- Job: insulate two bolted battery terminals on a drone's power board from the computer above, part plus from minus, and stop the cable lugs turning.
- Datum: board centre, z = 0 on top of four M3 standoffs at x ±24, y ±29. The board's face is at z = -15.
- Terminals: 10 mm square, at x ±6.5, y -8, tops at z = -8.
- Lugs: 10 mm wide; their 7 mm barrels run from y -14.5 to -24, centred at z = -4.5.
- The M5 lug screws are tightened with a 3 mm hexagon key after this part is in place.
- The computer's 1.6 mm board goes on top, on the same standoffs, with M3 x 10 screws. Its solder tails stand out up to 2 mm, and its fan needs air.
- 43.2 V nominal, 140 A steady.
- 120 a year.

The part must insulate, and it has deep thin walls on one side and bosses on the other. Printed PA12 gives all that in one piece without a mould.

A 1.2 mm sheet, 58 x 68 mm, covers the terminals. Four bosses raise the computer to z = 3.5, which leaves 2.3 mm for its solder tails. They also leave the M3 x 10 screws 4.9 mm in the standoffs.

A 1.5 mm fin hangs between the poles down to z = -13, 5 mm below the terminals' tops, so there is no straight path from lug to lug. It runs from y -24 to -2, past both terminals.

Three ribs stand beside the barrels with 0.4 mm of play. They act at the barrels' far ends, 11 to 16 mm from the screws, where the force that stops a lug turning is smallest.

Two 4 mm holes pass the hexagon key. A 36 x 22 mm window, clear of the terminals, lets the fan's air through.

The part in CadQuery (millimetres):

```python
"""Terminal guard. Lies on the standoffs, at z = 0. A fin parts plus from minus, and three ribs keep the lugs from turning; their screws are tightened through it."""

import cadquery as cq

STACK_L = 15
PDB_W = 58
PDB_H = 68
PDB_HOLES = [(sx * 24, sy * 29) for sx in (1, -1) for sy in (1, -1)]
TERMINALS = [(sx * 6.5, -8) for sx in (1, -1)]
TERMINAL_W = 10
TERMINAL_H = 7
LUG_BARREL = 7
LUG_L = 16
GUARD_T, GUARD_H = 1.2, 3.5  # an insulating sheet over the lugs, and its bosses, which leave 2.3 for the computer's solder tails
CLEAR = {2: 2.4, 2.5: 2.9, 3: 3.4, 4: 4.5}


def block(x0, x1, y0, y1, z0, z1):
    return cq.Workplane("XY", origin=(x0, y0, z0)).box(x1 - x0, y1 - y0, z1 - z0, centered=False)


(x, y), _ = TERMINALS
barrel, foot = LUG_BARREL / 2 + 0.4, TERMINAL_H - STACK_L

guard = block(-PDB_W / 2, PDB_W / 2, -PDB_H / 2, PDB_H / 2, 0, GUARD_T).edges("|Z").fillet(5)
guard = guard.union(cq.Workplane("XY").pushPoints(PDB_HOLES).circle(7 / 2).extrude(GUARD_H))
guard = guard.union(block(-0.75, 0.75, y - LUG_L, y + TERMINAL_W / 2 + 1, 2 - STACK_L, 0))
for x0, x1 in ((barrel - x, x - barrel), (x + barrel, x + barrel + 1.6), (-x - barrel - 1.6, -x - barrel)):
    guard = guard.union(block(x0, x1, y - LUG_L, y - 11, foot, 0))
guard = guard.cut(block(-18, 18, 4, PDB_H / 2 - 8, 0, GUARD_T).edges("|Z").fillet(4))  # lets the air through
guard = (
    guard.copyWorkplane(cq.Workplane("XY", origin=(0, 0, GUARD_H)))
    .pushPoints(PDB_HOLES)
    .hole(CLEAR[3], GUARD_H)
    .copyWorkplane(cq.Workplane("XY", origin=(0, 0, GUARD_T)))
    .pushPoints(TERMINALS)
    .hole(4, GUARD_T)
)

result = guard
```
